- The roof of a quadcopter frame: it ties nose to tail and carries the battery.
- Origin at the board stack's centre, y to the nose.
- Stands on eight 5 mm posts with M3 threads at (±12.5, 71.5), (±12.5, 31), (±15.25, −29.75) and (±16, −76.5).
- Two camera plates, 2 thick, push tabs 5 long up into it at y 39.5 and 63; inner faces 19 to 20 apart. All four tabs enter at once.
- Battery: 20 N at full thrust, between the middle posts at worst. Action camera: 12.8 N, over the front four posts.
- Keep out of propeller discs of radius 63.5 about (±90, ±67.5).
- Light and cheap; outdoors, damp.
- Yearly need: 1,000.

Battery load sets the section. Between posts 60.75 apart, 20 N gives a moment of 20 × 60.75 / 4 = 304 N mm. About 25 mm of width remains beside the windows at mid-span, so a 2 mm sheet sees 304 / (25 × 2² / 6) = 18 MPa. The sheet is T700 carbon and epoxy with plies at 0, 45 and 90 degrees, which bears hundreds of MPa. The frame's sections count on its stiffness, 50 GPa or more: the battery then bends the plate by 20 × 60.75³ / (48 × 50,000 × 25 × 2³ / 12) = 0.11 mm. Phenolic laminate is cheaper and would bear the stress, but at about 7 GPa it would sag 0.8 mm, and it takes up damp.

The plate is routed, 155 long and about 46 wide at most. It narrows to 32 at the nose, well clear of the propellers. Windows take out weight and leave ribs between the posts. Small slots take cable ties.

The tab slots are 2.55 × 5.05, with relief at the ends for the round cutter. Their lower edges have a 0.3 chamfer, as four tabs must find their slots together. Routing the sheet underside up cuts that chamfer in the same set-up.

CAD program (build123d, mm):

```python
"""Top plate."""

from build123d import *

TOP_T = 2
CAMERA_PLATE_T = 2
M3_CLEAR = 3.2
NOSE_POST, FRONT_POST, MID_POST, TAIL_POST = (12.5, 71.5), (12.5, 31), (15.25, -29.75), (16, -76.5)
TIE_L, TIE_W = 4.4, 1.8  # slots for cable ties
WINDOW_R = 0.8
WINDOWS = [[(3.9, 28.2), (12.8, 20.5), (6.3, 10.5), (3.9, 11.5)],
           [(11.4, 8.2), (12.3, -2), (15.1, -16), (11.4, -20.7), (5.9, -14.5), (4.2, 0)],
           [(10.2, -34.5), (10.2, -61.5), (8.5, -63.8), (4.7, -59), (4.1, -47)]]
DIAMOND = [(0, -17.7), (6.2, -25), (0, -38.3)]
TOP_OUTLINE = [(0, 61, 9), (7.5, 63.5, 6), (9, 75, 3.2), (15.9, 75, 3.4), (15.9, 29, 4), (19, 25, 5), (21.2, 15, 6), (20, 1, 30),
               (23.4, -16.5, 3), (19.3, -23, 8), (19.5, -32, 6), (16.3, -37.5, 8), (16.3, -66.5, 3), (19.4, -70, 5), (19.6, -80.4, 4),
               (10.3, -80.4, 4), (0, -68, 3.5)]
TOP_NOSE_WINDOW = [(0, 32, 1.5), (10.5, 47, 1.5), (0, 47, 0)]  # under the camera mount
TOP_TIES = [(9.7, -73, -55)]
TOP_TAIL_TIE = -66.8
CAMERA_GAP, NARROW_CAMERA = 20, 19  # flight cameras, M2 side screws; the slots let the plates close on the narrow one
TABS = (39.5, 63)
TAB_L = 5
TAB_PLAY = 0.05
RELIEF_D = 1.6  # T-bone reliefs for the cutter, which leave the tabs' flanks and the slots' ends whole
SLOT_LEAD_IN = 0.3  # under the top plate, which takes four tabs at once


def both(half):
    """The whole of an outline that is symmetric about x = 0."""
    whole = half + [(-x, *rest) for x, *rest in reversed(half) if x]
    return [corner for corner in whole if corner[0] or corner[2:] != (0,)]


def pair(*points):
    """Each point and its mirror image across x = 0."""
    return [(side * x, y) for x, y in points for side in (1, -1)]


def outline(corners, radius=0):
    """A sketch of straights and corner radii; radius is for corners that give none."""
    with BuildSketch(mode=Mode.PRIVATE) as sketch:
        with BuildLine():
            FilletPolyline([c[:2] for c in corners], radius=[c[2] if len(c) > 2 else radius for c in corners], close=True)
        make_face()
    face = sketch.face()
    return face if face.normal_at().Z > 0 else -face


def flipped(corners):
    return [(-x, *rest) for x, *rest in corners]


CAMERA_PLATE_X = (CAMERA_GAP + CAMERA_PLATE_T) / 2


def tab_slots():
    """Four slots for the camera plates' tabs: a wide camera sets the plates against their outer walls, a narrow one against the inner."""
    travel = (CAMERA_GAP - NARROW_CAMERA) / 2
    width, length = CAMERA_PLATE_T + travel + TAB_PLAY, TAB_L + TAB_PLAY
    with BuildSketch(mode=Mode.PRIVATE) as sketch:
        with Locations(pair(*[(CAMERA_PLATE_X - travel / 2, y) for y in TABS])):
            Rectangle(width, length)
            with GridLocations(0, length - RELIEF_D, 1, 2):
                SlotCenterToCenter(width, RELIEF_D)
    return sketch.sketch


def tie_slots(slots):
    with BuildSketch(mode=Mode.PRIVATE) as sketch:
        with Locations([Location((side * x, y), side * angle) for x, y, angle in slots for side in (1, -1)]):
            SlotOverall(TIE_L, TIE_W)
    return sketch.sketch


def battery_windows():
    with BuildSketch(mode=Mode.PRIVATE) as sketch:
        add(outline(both(DIAMOND), WINDOW_R))
        for window in WINDOWS:
            add([outline(window, WINDOW_R), outline(flipped(window), WINDOW_R)])
    return sketch.sketch


with BuildPart() as plate:
    with BuildSketch():
        add(outline(both(TOP_OUTLINE)))
        add(battery_windows(), mode=Mode.SUBTRACT)
        add(outline(both(TOP_NOSE_WINDOW)), mode=Mode.SUBTRACT)
        add(tie_slots(TOP_TIES), mode=Mode.SUBTRACT)
        with Locations((0, TOP_TAIL_TIE)):
            SlotOverall(TIE_L, TIE_W, mode=Mode.SUBTRACT)
    extrude(amount=TOP_T)
    extrude(tab_slots(), amount=TOP_T, mode=Mode.SUBTRACT)
    chamfer(plate.edges(Select.LAST).group_by(Axis.Z)[0], SLOT_LEAD_IN)
    with Locations(pair(NOSE_POST, FRONT_POST, MID_POST, TAIL_POST)):
        Hole(M3_CLEAR / 2)

result = plate.part
```
